Inner half of a toy robot's left thigh, 100,000 a year. Datum: the hip axis, in the seam with the outer half. "In" means towards the robot's middle.

- A 5 mm steel hip axle; the hip block's face is 14.8 mm in, and its front 4.1 mm ahead of the axis.
- Knee, 42.5 mm below: the boot's journal is about 4.7 mm thick, its ear 12.8 mm in.
- A second 5 mm axle, 11 mm behind and 5 mm below the hip, must stop the thigh at 18° each way. It carries a link lying 0.2 to 9.2 mm in.
- A headed 3 × 24 mm steel pin, 8.5 mm ahead of the hip, reaches 25.2 mm in. It drives a rod 18 to 20 mm in with up to 15 N, and a fork about 22.5 mm in with 8 N.
- The outer half's screws lie 2.2 mm ahead, 12.5 and 23.5 mm below.
- Two 0.9 mm motor wires come up from the knee and leave inwards, 7 mm above the hip axis and 2.5 mm behind it.

A child may pull the leg down with 90 N.

ABS, injection-moulded with 1.6 mm walls, gives this half its bosses and its stop in one piece.

The hip's bore is 5.1 mm wide and bears over 5.7 mm. If it took the whole 90 N alone, the pressure would be 90 / (5 × 5.7) = 3.2 MPa. The upper thigh is flat 14.5 mm in, so it clears the hip block by 0.3 mm.

The drive pin's hole is moulded small and reamed straight to 2.97 mm for a press fit. Its boss ends in a collar 0.2 mm short of the rod. That seats the pin over 16.6 mm and leaves little overhang: 15 × 1.2 + 8 × 4.7 = 56 N mm, or 21 MPa in the steel.

The second axle passes through a slot whose ends meet it at 18°, so the drive pin carries no stop load.

The wires lie in a slot that is open to the seam, so they can be laid in with their plug already on.

The part in CadQuery (millimetres):

```python
"""Left thigh inner. X points backward, Y up and Z outward. The seam is at Z = 0 and the hip axis at X = 0, Y = 131; this half is side -1, at negative Z."""

import math
import cadquery as cq

WALL, RIB = 1.6, 1.2
DRAFT, BOSS_DRAFT, SHELL_DRAFT = 1.0, 0.6, 2.0  # degrees
PLAY = 0.2
REAMED_GRIP = 0.03  # bores in ABS that are reamed for a knurled pin or axle
PIVOT_PLAY = 0.1  # the four gauged and greased pivots of each leg, which keep the torso upright
LEAD = 0.3
PILOT_D, PILOT_L, BOSS_D = 1.8, 14, 4.6
SPIGOT = 0.8
CORD_GRIP = 5.7  # behind a screw, two ribs pinch the motor's lead
ROD_X = 15
ROD_T = 2
PIN_D = 3
DRIVE_R, DRIVE_PIN_L, DRIVE_PIN_END, DRIVE_BOSS_D = 8.5, 24, 9.8, 6.2  # steel pin in the thigh, ahead of the hip
LEG_X, HIP_Z, KNEE_Z, HIP_R, STRIDE = 35, 131, 88.5, 11, 18
KNEE = (0, KNEE_Z)
HIP = (0, HIP_Z)
LINK_OFFSET = (11, -5)
LINK_Z = -9.2
LINK_W = 4.6
HIP_AXLE_D = 5
KNEE_R, KNEE_SCALLOP, EAR_GAP = 7.3, 9.4, 0.3
TONGUE = 12.5
THIGH_ROWS = [(86, -24, -3, 17.5, 19.5, .7, .76), (96, -24, -3, 17.5, 19.5, .7, .76), (112, -20.5, -2, 18, 19.5, .74, .8),
              (124, -16.5, -1, 19, 19.5, .88, .88), (142, -14, 0, 19, 19.5, .92, .86)]
HEM_Z, HEM_RISE = 91, 5
THIGH_STEP_Z, THIGH_FLAT = 111, 14.5
THIGH_SCREWS, WIRE_SLOT, WIRE_SLOT_W = [(-2.2, 107.5), (-2.2, 118.5)], (2.5, 138), 2.4


def slope(degrees):
    return math.tan(math.radians(degrees))


def around(radius, degrees, about=(0, 0)):
    return about[0] + radius * math.cos(math.radians(degrees)), about[1] + radius * math.sin(math.radians(degrees))


def evened(rows, count):
    """Rows at even steps, on curves through the given ones that never overshoot them."""
    steps = [math.hypot(b[0] - a[0], max(abs(b[i] - a[i]) for i in (1, 3, 4))) for a, b in zip(rows, rows[1:])]
    rates = [[(v - u) / h for u, v in zip(a, b)] for a, b, h in zip(rows, rows[1:], steps)]
    leans = [rates[0], *([2 * p * q / (p + q) if p * q > 0 else 0 for p, q in zip(a, b)] for a, b in zip(rates, rates[1:])), rates[-1]]
    out = []
    for i in range(count):
        s, k = i * sum(steps) / (count - 1), 0
        while k < len(steps) - 1 and s > steps[k]:
            s, k = s - steps[k], k + 1
        t, h = s / steps[k], steps[k]
        out.append([(1 + 2 * t) * (1 - t) ** 2 * a + t * (1 - t) ** 2 * h * p + t * t * (3 - 2 * t) * b + t * t * (t - 1) * h * q
                    for a, b, p, q in zip(rows[k], rows[k + 1], leans[k], leans[k + 1])])
    return out


def neighbours(rows):
    return [(rows[max(k - 1, 0)], row, rows[min(k + 1, len(rows) - 1)]) for k, row in enumerate(rows)]


def closed_end(row, length, fullness):
    """Rows that round an end off over length: fullness 1 is a dome, 0.4 nearly a barrel."""
    s, low, crest, high, depth, *rest = row
    return [[s + length * (1 - math.sqrt(1 - f * f)), crest + (low - crest) * f, crest, crest + (high - crest) * f, depth * f ** fullness, *rest]
            for f in (0.1, 0.25, 0.4, 0.55, 0.7, 0.82, 0.92, 0.98, 1)]


def half_section(row, base, lean):
    """Half a cross-section, from seam to seam: two fair quarters."""
    s, low, crest, high, depth, k_low, k_high = row
    at = lambda a, h: cq.Vector(a, s, -h)
    quarters = []
    for foot, k in ((low, k_low), (high, k_high)):
        rise = k * (depth - base)
        tilt = math.copysign(min(lean * rise, 0.4 * abs(crest - foot)), crest - foot)
        quarters.append([at(foot, base), at(foot + tilt, base + rise), at(crest + k * (foot + tilt - crest), depth), at(crest, depth)])
    return cq.Wire.assembleEdges([cq.Edge.makeBezier(quarters[0]), cq.Edge.makeBezier(quarters[1][::-1]), cq.Edge.makeLine(at(high, base), at(low, base))])


def hull(rows, inset=0.0, count=18):
    """Half of a sculpted body, lofted through rows (station, low edge, crest, high edge, depth, fullness low, fullness high).
    Fullness 0.55 is an ellipse and 1 nearly square. With an inset it is the room inside."""
    grown = lambda a, b, i: inset * min(math.hypot(1, (b[i] - a[i]) / (b[0] - a[0])), 2)
    rows = [[r[0], r[1] + grown(a, b, 1), r[2], r[3] - grown(a, b, 3), r[4] - grown(a, b, 4), r[5], r[6]] for a, r, b in neighbours(rows)]
    rows[0][0] += inset
    rows[-1][0] -= inset
    rows = rows[:-1] + closed_end(rows[-1], inset - HIP_R, 0.4)[::-1]
    steep = lambda a, b: min(math.hypot(1, max(abs(b[1] - a[1]), abs(b[3] - a[3])) / (b[0] - a[0])), 4)
    sections = [half_section(r, -past(inset), slope(SHELL_DRAFT) * steep(a, b)) for a, r, b in neighbours(evened(rows, count))]
    return cq.Workplane(obj=cq.Solid.makeLoft(sections))


def past(inset):
    """A room reaches a little past the seam, so that it opens the shell."""
    return max(inset, 0) / 4


def shrunk(points, by):
    """A convex counterclockwise outline with each side moved inward."""
    out = []
    for before, here, after in zip([points[-1], *points[:-1]], points, [*points[1:], points[0]]):
        u = (cq.Vector(*here[:2]) - cq.Vector(*before[:2])).normalized()
        v = (cq.Vector(*after[:2]) - cq.Vector(*here[:2])).normalized()
        move = by / (1 + u.dot(v))
        out.append((here[0] - (u.y + v.y) * move, here[1] + (u.x + v.x) * move, *[max(r - by, 0.2) for r in here[2:]]))
    return out


def outline(points, z=0.0):
    """A closed wire through corners (x, y) or (x, y, radius)."""
    arcs, ends = [], []
    for before, here, after in zip([points[-1], *points[:-1]], points, [*points[1:], points[0]]):
        corner = cq.Vector(here[0], here[1], z)
        if len(here) == 2:
            ends.append((corner, corner))
            arcs.append([])
            continue
        u = (cq.Vector(before[0], before[1], z) - corner).normalized()
        v = (cq.Vector(after[0], after[1], z) - corner).normalized()
        half = math.acos(u.dot(v)) / 2
        a, b = corner + u * (here[2] / math.tan(half)), corner + v * (here[2] / math.tan(half))
        ends.append((a, b))
        arcs.append([cq.Edge.makeThreePointArc(a, corner + (u + v).normalized() * (here[2] / math.sin(half) - here[2]), b)])
    return cq.Wire.assembleEdges([e for arc, here, after in zip(arcs, ends, [*ends[1:], ends[0]]) for e in (*arc, cq.Edge.makeLine(here[1], after[0]))])


def prism(points, z0, z1, draft=DRAFT, inset=0.0):
    """An outline at z0 drawn to z1, narrowing by the draft (widening if it is negative)."""
    narrowing = abs(z1 - z0) * slope(draft)
    return cq.Workplane(obj=cq.Solid.makeLoft([outline(shrunk(points, inset), z0), outline(shrunk(points, inset + narrowing), z1)], True))


def rectangle(x0, y0, x1, y1):
    return [(x0, y0), (x1, y0), (x1, y1), (x0, y1)]


def block(x0, y0, x1, y1, z0, z1, draft=DRAFT):
    return prism(rectangle(x0, y0, x1, y1), z0, z1, draft)


def turned(profile, at=(0, 0)):
    """A solid of revolution about Z from its (radius, height) outline."""
    x, y = at
    return (
        cq.Workplane("XZ", origin=(x, y, 0))
        .polyline(profile)
        .close()
        .revolve(360, (0, 0, 0), (0, 1, 0))
        .rotate((x, y, 0), (x, y, 1), 17)
    )


def post(at, d, z0, z1, draft=BOSS_DRAFT):
    """A round post of diameter d at z0 that narrows toward z1 (a widening pin, if the draft is negative)."""
    return turned([(0, z0), (d / 2, z0), (d / 2 - abs(z1 - z0) * slope(draft), z1), (0, z1)], at)


def bore(at, d, z0, z1):
    return post(at, d, z0, z1, 0)


def hem(y):
    """The thigh's lower edge, which rises toward the front."""
    return y, HEM_Z + (-y - KNEE_R) * slope(HEM_RISE)


def thigh_form(inset=0.0):
    bounds = [hem(-40), hem(-KNEE_R), (30, HEM_Z + 3), (30, 150), (-40, 150)]
    return (
        hull(THIGH_ROWS, inset)
        .cut(post(KNEE, 2 * (KNEE_SCALLOP + inset), inset - TONGUE, -25, -3))
        .cut(prism(rectangle(-60, THIGH_STEP_Z, 60, 180), inset - THIGH_FLAT, -24, -35, -inset / 2))
        .intersect(prism(bounds, 1, -25, DRAFT, inset))
        .union(post(KNEE, 2 * (KNEE_R - inset), past(inset), inset - TONGUE, DRAFT))
    )


def within(room, feature):
    """A boss or rib, trimmed where it reaches the middle of the wall."""
    return cq.Workplane(obj=max(feature.intersect(room).solids().vals(), key=lambda s: s.Volume()))


def screw_boss(at):
    """The boss that a screw cuts its thread in."""
    r = BOSS_D / 2
    return turned([(0, 0), (r - LEAD, 0), (r, -LEAD), (r + 40 * slope(0.5), -40), (0, -40)], at)


def cord_grip(screw_at):
    """Two ribs behind a screw."""
    x, y = screw_at[0] + CORD_GRIP, screw_at[1]
    return rib(screw_at[0] + 2, y - RIB / 2, x - 1, y + RIB / 2, SPIGOT + 0.2).union(rib(x - 1.9, y - RIB / 2, x + 2.1, y + RIB / 2, 0))


def rib(x0, y0, x1, y1, tip):
    """A rib that grows from the wall to its tip, at that height toward its own side."""
    return block(x0, y0, x1, y1, -tip, -tip - 34, -0.5)


DRIVE_PIN, DRIVE_PIN_SEAT = (-DRIVE_R, HIP_Z), DRIVE_PIN_END + DRIVE_PIN_L - LEG_X
DRIVE_COLLAR_END = ROD_X + ROD_T + PLAY - LEG_X
LINK_R, LINK_ANGLE = math.hypot(*LINK_OFFSET), math.degrees(math.atan2(LINK_OFFSET[1], LINK_OFFSET[0]))
LINK_ROOM = LINK_Z - PLAY  # the inner faces that the link runs against


def journal_d(z):
    """The knee's journal narrows toward the inner ear."""
    return BOSS_D + 2 * (z + TONGUE + EAR_GAP) * slope(0.5)


def stride_slot():
    """The link axle passes the thigh's inner wall here, and meets one end of the slot at either end of the stride."""
    r = HIP_AXLE_D / 2 + 0.05
    corner = lambda way, out: (*around(out, LINK_ANGLE + way * STRIDE, around(r, LINK_ANGLE + way * (STRIDE + 90), HIP)), 2)
    return [corner(-1, LINK_R - r - 0.3), corner(-1, LINK_R + r + 0.3), (*around(LINK_R + r + 1.1, LINK_ANGLE, HIP), 8), corner(1, LINK_R + r + 0.3), corner(1, LINK_R - r - 0.3)]


def thigh_notches():
    """The inner half is open to the link and the motor's lead at the knee. The lead's slot above the hip is open to the seam, so that it is laid in with its plug."""
    (x, y), half = WIRE_SLOT, WIRE_SLOT_W / 2
    return [block(-3.4, KNEE_Z - 10, LINK_R + LINK_W / 2 + 0.5, HEM_Z + 6, 1, LINK_ROOM - 0.4), block(x - half, y - half, x + half, y + 8, -22, 1, -0.5)]


def make_left_thigh_inner():
    """Both halves turn on the hip axle. The drive pin sits in a hole that is reamed straight; it ends in a collar beside the arm rod."""
    hip_bore = HIP_AXLE_D + PIVOT_PLAY
    pin_boss = [post(DRIVE_PIN, DRIVE_BOSS_D, DRIVE_PIN_SEAT, -20, -BOSS_DRAFT), rib(-DRIVE_R - RIB / 2, HIP_Z - 8, RIB / 2 - DRIVE_R, HIP_Z + 10, 3 - DRIVE_PIN_SEAT),
                rib(-DRIVE_R, HIP_Z - 1, 0, HIP_Z + 1, 8.5)]
    hip_tip, hip_end, r = 8, THIGH_FLAT, hip_bore / 2
    mouth = r + (hip_end - hip_tip) * slope(0.5)
    pin_hole = bore(DRIVE_PIN, PIN_D - REAMED_GRIP, -20, 0)
    hip_boss = post(HIP, hip_bore + 2 * WALL, -hip_tip, -20, -BOSS_DRAFT)
    hip_hole = turned([(0, -hip_tip), (mouth + 0.5, -hip_tip), (mouth, -hip_tip - 0.5), (r, LEAD - hip_end), (r + LEAD, -hip_end), (r + LEAD, -hip_end - 1), (0, -hip_end - 1)], HIP)

    part = thigh_form().cut(thigh_form(WALL))
    for notch in thigh_notches():
        part = part.cut(notch)
    part = part.union(post(KNEE, 7.8, 3 - TONGUE, 1 - TONGUE, -DRAFT))
    part = part.cut(bore(KNEE, journal_d(3 - TONGUE) + PIVOT_PLAY, -20, 20))

    room = thigh_form(WALL / 2)
    features = [hip_boss, *(cord_grip(at) for at in THIGH_SCREWS), *(screw_boss(at) for at in THIGH_SCREWS), *pin_boss,
                prism(stride_slot(), LINK_ROOM, -20, -BOSS_DRAFT, -WALL)]
    for feature in features:
        part = part.union(within(room, feature))
    part = part.union(post(DRIVE_PIN, DRIVE_BOSS_D, 0.5 - THIGH_FLAT, DRIVE_COLLAR_END, DRAFT))

    # the upper pilot stops short of the flat
    for at, floor in zip(THIGH_SCREWS, (PILOT_L, THIGH_FLAT - 1.3)):
        part = part.cut(post(at, PILOT_D, 0.1, -floor))
    return part.cut(pin_hole).cut(prism(stride_slot(), LINK_ROOM, -20, -0.5)).cut(hip_hole)


result = make_left_thigh_inner()
```
